A hand plane's cutting depth is set by a threaded wheel that runs along a fixed stud. The stud is yours.

Datum is the floor of a spot-face in the supporting casting, 11.1 mm across and 1.5 mm deep. Behind the floor is a blind 9/32-24 left-hand hole (7.14 mm) with 11 mm of full thread. In front, the wheel has the same left-hand thread over 15 mm of its length. Its inner face must stop positively 1.5 mm from the datum and travel out to 11.5 mm.

A fork loads the wheel along the axis with up to 200 N, level with the axis. Turning the wheel drags on the stud with about 0.15 N·m, and a user may force it against its stop with 1 N·m; the stud must not turn with it. It is fitted with a screwdriver. We need 4,000 a year.

The stud needs two threads and a shoulder between them. I turn it from free-cutting steel, with the same left-hand thread at both ends, and oil it.

The shoulder is a collar 9.3 mm across and 1.5 mm thick. It pulls down on the spot-face floor, so the stud can be tightened past the 1 N·m of a forced wheel, which twists its thinnest section with only 29 MPa. It fills the spot-face's depth exactly, and its outer face is the wheel's stop.

A die can't cut right up to a shoulder. On each side of the collar I leave a relief 1.85 mm long and 5.6 mm across, just under the thread's root. Without the outer one the wheel would jam on the run-out before it reached the collar. At 200 N the neck sees only 8 MPa.

The inner end goes 9 mm deep, 2 mm short of the full thread's end. The outer end stands 26 mm from the datum, which keeps nearly all of the wheel's thread engaged at full travel. A screwdriver slot is cut in that end.

CAD program (CadQuery, mm):

```python
"""Depth stud."""

import cadquery as cq

STUD_THREAD_D = 7.14  # 9/32-24 LH
TAP_LEAD = 2
TIP = 0.8
STUD_TAP = 11
STUD_L, STUD_COLLAR_D, STUD_COLLAR, STUD_NECK, RELIEF_W = 26, 9.3, 1.5, 5.6, 1.85
STUD_RUN = STUD_COLLAR + RELIEF_W  # a relief lets the wheel run home to the collar
DRIVE_W = 1.2
DRIVE_DEPTH = 1.4


def slotted(corners, top):
    """A turned piece with a screwdriver slot. The corners run from the axis to the rim of its top."""
    slot = cq.Workplane("XY", origin=(0, 0, top)).rect(30, DRIVE_W).extrude(-DRIVE_DEPTH)
    return (
        cq.Workplane("XZ")
        .polyline([(0, top), *corners])
        .close()
        .revolve(360, (0, 0), (0, 1))
        .cut(slot)
    )


def thread_tip(thread_d, z):
    return [(0, z), (thread_d / 2 - TIP, z), (thread_d / 2, z + TIP)]


def neck(thread_d, d, length):
    """Corners of a thread's relief, or a longer neck, under a shoulder at z = 0."""
    return [(thread_d / 2, -length), (d / 2, -length), (d / 2, 0)]


r, collar = STUD_THREAD_D / 2, STUD_COLLAR_D / 2

result = slotted(
    [
        *thread_tip(STUD_THREAD_D, TAP_LEAD - STUD_TAP),
        *neck(STUD_THREAD_D, STUD_NECK, RELIEF_W),
        (collar, 0),
        (collar, STUD_COLLAR),
        (STUD_NECK / 2, STUD_COLLAR),
        (STUD_NECK / 2, STUD_RUN),
        (r, STUD_RUN),
        (r, STUD_L - TIP),
        (r - TIP, STUD_L),
    ],
    STUD_L,
)
```
